When a 110 kg patrol robot breaks down, people tow it by its tail or jack it up there. Design the lug for this; each robot has two, so 120 a year.

Measured from the rear wall's outer face, and in height above the ground:
- The wall is welded 5052 aluminium sheet, 3 mm thick. The chassis floor sticks out 5 mm below the lug, with its top at 94.8 mm.
- A plastic skirt hangs 43 mm behind the wall. It has a slot 14 mm wide, open below and up to 148 mm high.
- Behind the skirt a plastic drop sensor hangs beside each lug, 3 mm from its outer side. The sensor's lowest corner is at 92.3 mm, 31 mm out from the wall and 18 mm from the lug's middle.
- A shackle pin of up to 16 mm must go in outside the skirt.
- Pull: 760 N on one lug, with the wheels locked.
- Jacking: 540 N upward on one lug.
- Rain, road dirt and bare hands.

One flat plate can do both jobs: a hole for the shackle and a level lower edge for the jack. I cut it by laser from 7.94 mm 5052, which welds to the wall's alloy. In the 14 mm slot it has 3 mm free on each side.

The 18 mm hole sits 62 mm out. At 56 mm the pin would clear the skirt, but the shackle wouldn't: round a 16 mm pin its eyes are about 32 mm across and would reach to 40 mm, 3 mm into the skirt. At 62 mm they stop at 46 mm, 3 mm clear of it. The tip is 80 mm out, which makes the robot 889 mm long. At the tip 9 mm of metal remains. Tearing out along two such strips gives 760/(2 x 9 x 7.94) = 5.3 MPa.

The top edge slopes from 160 mm at the wall to 126 mm at the tip, and passes the skirt at 142 mm, under the slot's end. That gives a 65 mm root. Jacking at 66 mm out, where the level sole ends, bends it with 35,640 N·mm over 5,630 mm³, or 6.3 MPa. A sole level with the floor's top would be 2.5 mm higher than the drop sensor's lowest corner, and a wide jack head would crush the sensor first. So from 8 mm out, past the floor's edge, the sole steps down to 88 mm, 4.3 mm below the sensor. The outer corners are rounded to 14 mm and the edges tumbled, for the hands.

The model, in OpenSCAD:

```openscad
// Tow eye. A lug on the rear wall, for a tow rope or sling; its sole is a jacking pad. x runs out from the wall, y is the height.

$fn = 96;
eps = 0.01;

BELLY_Z = 90;
TUB_T = 4.76;
FLOOR_Z = BELLY_Z + TUB_T;
EYE_T = 7.94;
EYE_AT = [62, 114];  // the shackle's eyes clear the skirt
EYE_D = 36;
EYE_HOLE = 18;
EYE_TOP = 160;
EYE_SOLE = [8, 88];  // the sole steps down here, past the floor's edge, to below the drop sensor
EYE_R = 14;  // the rounding of the two outer corners

tip = EYE_AT[0] + EYE_D / 2;
top = EYE_AT[1] + EYE_D / 2;

module outline() {
    slope = (EYE_TOP - (top - 6)) / tip;
    difference() {
        hull() {
            polygon([[0, EYE_SOLE[1]], EYE_SOLE, [0, EYE_TOP]]);
            translate([tip - EYE_R, EYE_SOLE[1] + EYE_R])
                circle(EYE_R);
            // tangent to the tip and to the sloping top edge
            translate([tip - EYE_R, top - 6 + EYE_R * (slope - sqrt(1 + slope * slope))])
                circle(EYE_R);
        }
        // the step up to the floor
        translate([-eps, EYE_SOLE[1] - eps])
            square([EYE_SOLE[0] + eps, FLOOR_Z - EYE_SOLE[1] + eps]);
    }
}

module eye() {
    difference() {
        linear_extrude(EYE_T, center = true)
            outline();
        translate(EYE_AT)
            cylinder(d = EYE_HOLE, h = EYE_T + 2 * eps, center = true);
    }
}

eye();
```
